- Job: casing of a 400 W servo motor. It encloses the wound core, insulates it, carries its heat out and anchors its leads.
- Datum: front end, on the motor's axis; y is up.
- Wound core: 57.6 mm outside, 33 mm bore, from 9.5 to 62 mm. Its rim is hollowed at the corners to a radius of 7.4 mm about (±24, ±24), and has an ear of 2.7 mm radius round each of the four tie screws, at (±13.5, ±25.5). Windings and connections reach from 2.8 to 70.1 mm.
- Eight steel posts, 5.2 mm across, at (±13.5, ±25.5), run from the core to the end planes at 0 and 71.5 mm and take all clamping force.
- Front flange: spigot 39.96 x 3 mm; O-ring 45 x 1.5.
- Rear housing: bore 51.2 mm, opening to 52.8 mm for the first 1.3 mm; O-ring 51 x 1.
- Four leads of 1.9 mm leave upward at 63 mm, at x = ±1.5 and ±4.5. A cap with a pocket 14.7 x 5.7 x 8.1 mm stands over them from y = 32.5.
- M5 screw heads, 8.5 mm across, sit at (±24.75, ±24.75), from 2.5 mm before the front end to 2.5 mm behind it, and need key access from behind.
- Sides within 60 mm square.
- Heat 53 W; winding up to 130 °C; IP55.
- 20,000 a year.

Heat must cross this part, and the core nearly fills the 60 mm square. Bakelite, transfer-moulded round the wound core, leaves no air gap and needs only 1.2 mm at the middle of each side. A mineral-filled grade is needed for conduction.

The corners are cut back 12 mm with a 6 mm root radius along the full length. An M5 head then clears the wall by about 2.5 mm and a key reaches it. The core keeps 1.4 mm of resin there.

Both ends are faced down to the posts, so steel carries the clamping. The front recess, 40 mm across and 3.1 mm deep, is turned, with an O-ring groove 1.15 mm deep round it. That squeezes the 1.5 mm cord by 0.35 mm. The rear spigot is turned to 51.16 mm and leaves 0.82 mm for the 1 mm cord.

On top, a neck and an 8 mm high tenon hold the leads and give the cap a large bonding face.

CAD program (CadQuery, mm):

```python
"""Stator body.

Its front end lies on z = 0. A station (..._AT) is counted from the motor's mounting face, 9.5 mm before that end.
"""

import math
import cadquery as cq

SQUARE = 60
HALF = SQUARE / 2
WAIST = 18  # half the width of a face between two corner reliefs
RELIEF_R = 6
RELIEF_LEAN = 0.2  # draft of the reliefs' upright walls
EDGE_R = 0.8
DRAFT = 1
LEAD_IN = 0.4  # chamfer of bores, spigots and seats
PLAY = 0.04  # a spigot is this much under its bore
STATOR_AT = 9.5
HOUSING_AT = 81
TIE_HOLES = [(sx * 13.5, sy * 25.5) for sx, sy in ((1, 1), (-1, 1), (-1, -1), (1, -1))]
FRONT_SPIGOT_D, SPIGOT_H = 40, 3
TEETH, FIRST_TOOTH = 12, 15
CORE_D, BORE_D, SHEET, SHEETS = 57.6, 33, 0.5, 105
STACK = SHEET * SHEETS
CORE_POST_D, CORE_POST_L = 5.2, (HOUSING_AT - STATOR_AT - STACK) / 2
STACK_AT = STATOR_AT + CORE_POST_L
TOOTH_W, TOOTH_ROOT, TOOTH_NECK, SLOT_MOUTH = 4, 25.1, 17.4, 1.8
EAR_R, RESIN_SKIN = 2.7, 1.4
SADDLE_H, SADDLE_R, LIP_W, LIP_H, WALL_W, WALL_T, WALL_H = 2.2, 0.4, 7.6, 4.6, 8, 1, 6.7  # the insulator on each end of a tooth
GATE_SCAR = 0.5  # the most that an insulator's gate stands proud of its wall
LINER_T = 0.2
LINER_L = STACK + 2 * (SADDLE_H - SADDLE_R)
COIL_BUILD = 3.4
COIL_START_R = 23.1
COIL_FINISH_R = 18.6
RING_D = 51.6
RING_ID = 34.4
RING_T = 1
RING_COIL_HOLE = 0.8
SOLDER_H = 0.4
RING_LUG_W, RING_LUG_Y, RING_LEAD_Y = 12.6, 28.7, 27.3
RING_AT = STACK_AT + STACK + WALL_H
RECESS_PLAY = 0.1
SEAL_GROOVE_R, SEAL_GROOVE_DEEP = (22.25, 24.25), 1.15
REAR_SPIGOT_ID = 48
OUTLET_AT = 72.5
OUTLET_NECK_Y = 32.5
NECK_L, NECK_W = 7.6, 15
TENON_L = 5.6
TENON_W = 14.6
TENON_H = 8
LEAD_D, LEAD_X = 1.9, (-4.5, -1.5, 1.5, 4.5)  # earth, V, W, U
LEAD_BEND = 3 * LEAD_D
TAG, TAG_Y, TAG_BARREL_L = (3, 5, 0.3), 26.5, 3  # earth tag on the core's rear face
HOUSING_BORE = 51.2


def level(z):
    return cq.Workplane("XY", origin=(0, 0, z))


def turned_shape(*points):
    """A shape turned about the axis from (radius, z) points."""
    return cq.Workplane("XZ").polyline(points).close().revolve(360, (0, 0, 0), (0, 1, 0))


def rounded_rect(length, width, radius):
    return cq.Sketch().rect(length, width).vertices().fillet(radius)


def casing(length):
    """The square with its four corner reliefs."""
    right = [(WAIST - RELIEF_LEAN, -HALF), (WAIST, -WAIST), (HALF, -WAIST), (HALF, WAIST), (WAIST, WAIST), (WAIST - RELIEF_LEAN, HALF)]
    return (
        cq.Workplane("XY")
        .polyline(right + [(-x, y) for x, y in reversed(right)])
        .close()
        .extrude(length)
        .edges("|Z")
        .filter(lambda e: max(abs(e.Center().x), abs(e.Center().y)) < WAIST + 0.1)
        .fillet(RELIEF_R)
        .edges("|Z")
        .filter(lambda e: max(abs(e.Center().x), abs(e.Center().y)) > HALF - 0.01)
        .fillet(EDGE_R)
    )


def drafted(length):
    return length * math.tan(math.radians(DRAFT))


def ear_places():
    """At each tie screw, with x toward the axis."""
    return [cq.Location((x, y, 0), (0, 0, 1), math.degrees(math.atan2(-y, -x))) for x, y in TIE_HOLES]


def slot_wedge():
    """The resin that shuts the mouth of the slot about +x, up to the liners."""
    apex, side = TOOTH_NECK / math.cos(math.pi / TEETH), SLOT_MOUTH / 2
    lower = [(BORE_D / 2 - 1, -side), (apex - side * math.tan(math.pi / TEETH), -side)]
    points = lower + [(apex, 0)] + [(x, -y) for x, y in reversed(lower)]
    return level(CORE_POST_L).polyline(points).close().extrude(STACK)


def core():
    """The core: round, hollowed under the corner reliefs, with an ear round each tie screw."""
    stack = (
        level(CORE_POST_L)
        .circle(CORE_D / 2)
        .extrude(STACK)
        .pushPoints([place * cq.Location((EAR_R, 0, 0)) for place in ear_places()])
        .slot2D(4 * EAR_R, 2 * EAR_R)
        .extrude(STACK)
    )
    reliefs = (
        level(CORE_POST_L)
        .rarray(2 * (WAIST + RELIEF_R), 2 * (WAIST + RELIEF_R), 2, 2)
        .circle(RELIEF_R + RESIN_SKIN)
        .extrude(STACK)
    )
    stack = stack.cut(reliefs)
    wedge = slot_wedge()
    for i in range(TEETH):
        stack = stack.cut(wedge.rotate((0, 0, 0), (0, 0, 1), i * 360 / TEETH))
    return stack


def coil_room():
    """The tooth on +x with its turns: each side follows the liner's flap out to its full build."""
    outer = TOOTH_W / 2 + LINER_T + COIL_BUILD
    knee = (outer + LINER_T / math.cos(math.pi / TEETH)) / math.tan(math.pi / TEETH)
    outline = rounded_rect(STACK + 2 * (SADDLE_H + COIL_BUILD), 2 * outer, SADDLE_R + COIL_BUILD)
    flanks = cq.Workplane("ZY", origin=(knee, 0, 0)).placeSketch(outline).extrude(knee - TOOTH_NECK, taper=180 / TEETH)
    full = cq.Workplane("YZ", origin=(knee, 0, 0)).placeSketch(
        rounded_rect(2 * outer, STACK + 2 * (SADDLE_H + COIL_BUILD), SADDLE_R + COIL_BUILD)
    ).extrude(TOOTH_ROOT - knee)
    return full.union(flanks)


def wire_ends(diameter):
    return (
        level(STACK / 2 + SADDLE_H + 1)
        .pushPoints([(COIL_START_R, 0), (COIL_FINISH_R, 0)])
        .circle(diameter / 2)
        .extrude(WALL_H - SADDLE_H - 1 + RING_T + SOLDER_H)
    )


def wound_tooth():
    """The room of one coil with its insulators, about the middle of the stack."""
    lip_start = BORE_D / 2 - 1
    lip = cq.Workplane("XY", origin=(lip_start, 0, STACK / 2)).box(
        TOOTH_NECK - lip_start, LIP_W, LIP_H, centered=(False, True, False)
    )
    root = cq.Workplane("XY", origin=(TOOTH_ROOT, 0, 0))
    walls = root.box(WALL_T, WALL_W, STACK + 2 * WALL_H, centered=(False, True, True))
    # the scars of the insulators' gates
    scars = cq.Workplane("XY", origin=(TOOTH_ROOT, 0, 0)).box(
        WALL_T + GATE_SCAR, 2, STACK + 2, centered=(False, True, True)
    )
    return (
        coil_room()
        .union(walls)
        .union(scars)
        .union(lip)
        .union(lip.mirror("XY"))
        .union(wire_ends(RING_COIL_HOLE))
    )


def ring():
    return (
        level(RING_AT - STATOR_AT)
        .circle(RING_D / 2)
        .extrude(RING_T)
        .moveTo(0, RING_LUG_Y / 2)
        .rect(RING_LUG_W, RING_LUG_Y)
        .extrude(RING_T)
        .edges("|Z")
        .filter(lambda e: e.Center().y > 1)
        .fillet(1)
        .faces(">Z")
        .workplane(origin=(0, 0, 0))
        .hole(RING_ID)
    )


def lead_ways():
    """The four leads in the resin: the earth comes straight down to its tag, the phases bend back to the ring."""
    top, outlet, end = OUTLET_NECK_Y + TENON_H, OUTLET_AT - STATOR_AT, RING_AT + RING_T + SOLDER_H - STATOR_AT
    ways = (
        cq.Workplane("XZ", origin=(LEAD_X[0], top, outlet))
        .circle(LEAD_D / 2)
        .extrude(top - (TAG_Y + TAG[1] - TAG_BARREL_L))
    )
    for x in LEAD_X[1:]:
        path = (
            cq.Workplane("YZ", origin=(x, 0, 0))
            .moveTo(top, outlet)
            .lineTo(RING_LEAD_Y + LEAD_BEND, outlet)
            .tangentArcPoint((RING_LEAD_Y, outlet + LEAD_BEND), relative=False)
            .lineTo(RING_LEAD_Y, end)
        )
        ways = ways.union(cq.Workplane("XZ", origin=(x, top, outlet)).circle(LEAD_D / 2).sweep(path))
    return ways


def winding_room():
    """What the wound core on its mandrel takes up in the stator body; the films of resin inside the slots are left out"""
    length, middle = HOUSING_AT - STATOR_AT, CORE_POST_L + STACK / 2
    # the liners' ends
    liners = (
        level(middle)
        .polygon(TEETH, 2 * TOOTH_ROOT / math.cos(math.pi / TEETH))
        .polygon(TEETH, 2 * TOOTH_NECK / math.cos(math.pi / TEETH))
        .extrude(LINER_L / 2, both=True)
        .pushPoints(ear_places())
        .rect(CORE_POST_D, CORE_POST_D - 0.4, centered=(False, True))
        .extrude(LINER_L / 2, both=True)
    )
    room = core().union(liners)
    tooth = wound_tooth().translate((0, 0, middle))
    for i in range(TEETH):
        room = room.union(tooth.rotate((0, 0, 0), (0, 0, 1), FIRST_TOOTH + i * 360 / TEETH))
    bore = level(SPIGOT_H + RECESS_PLAY).circle(BORE_D / 2).extrude(length - SPIGOT_H - RECESS_PLAY)
    posts = level(0).pushPoints(TIE_HOLES).circle(CORE_POST_D / 2).extrude(length)
    earth_tag = cq.Workplane("XY", origin=(LEAD_X[0], TAG_Y, CORE_POST_L + STACK)).box(*TAG, centered=(True, False, False))
    return room.union(bore).union(posts).union(ring()).union(earth_tag).union(lead_ways())


def stator_skin():
    """The stator body's outside, with the neck and tenon in which the leads are anchored."""
    length, recess, spigot, deep = HOUSING_AT - STATOR_AT, FRONT_SPIGOT_D / 2, (HOUSING_BORE - PLAY) / 2, SPIGOT_H + RECESS_PLAY
    rear_spigot = turned_shape(
        (REAR_SPIGOT_ID / 2, length),
        (spigot, length),
        (spigot, length + SPIGOT_H - LEAD_IN),
        (spigot - LEAD_IN, length + SPIGOT_H),
        (REAR_SPIGOT_ID / 2 + drafted(SPIGOT_H), length + SPIGOT_H),
    )
    front_recess = turned_shape((0, 0), (recess + LEAD_IN, 0), (recess, LEAD_IN), (recess, deep), (0, deep))
    seal_groove = level(0).circle(SEAL_GROOVE_R[1]).circle(SEAL_GROOVE_R[0]).extrude(SEAL_GROOVE_DEEP)
    neck = (
        cq.Workplane("ZX", origin=(0, HALF, OUTLET_AT - STATOR_AT))
        .placeSketch(rounded_rect(NECK_L, NECK_W, 1))
        .extrude(OUTLET_NECK_Y - HALF, taper=DRAFT)
    )
    tenon = (
        cq.Workplane("ZX", origin=(0, OUTLET_NECK_Y, OUTLET_AT - STATOR_AT))
        .placeSketch(rounded_rect(TENON_L, TENON_W, 1))
        .extrude(TENON_H, taper=DRAFT)
    )
    return casing(length).union(rear_spigot).cut(front_recess).cut(seal_groove).union(neck).union(tenon)


result = stator_skin().cut(winding_room())
```
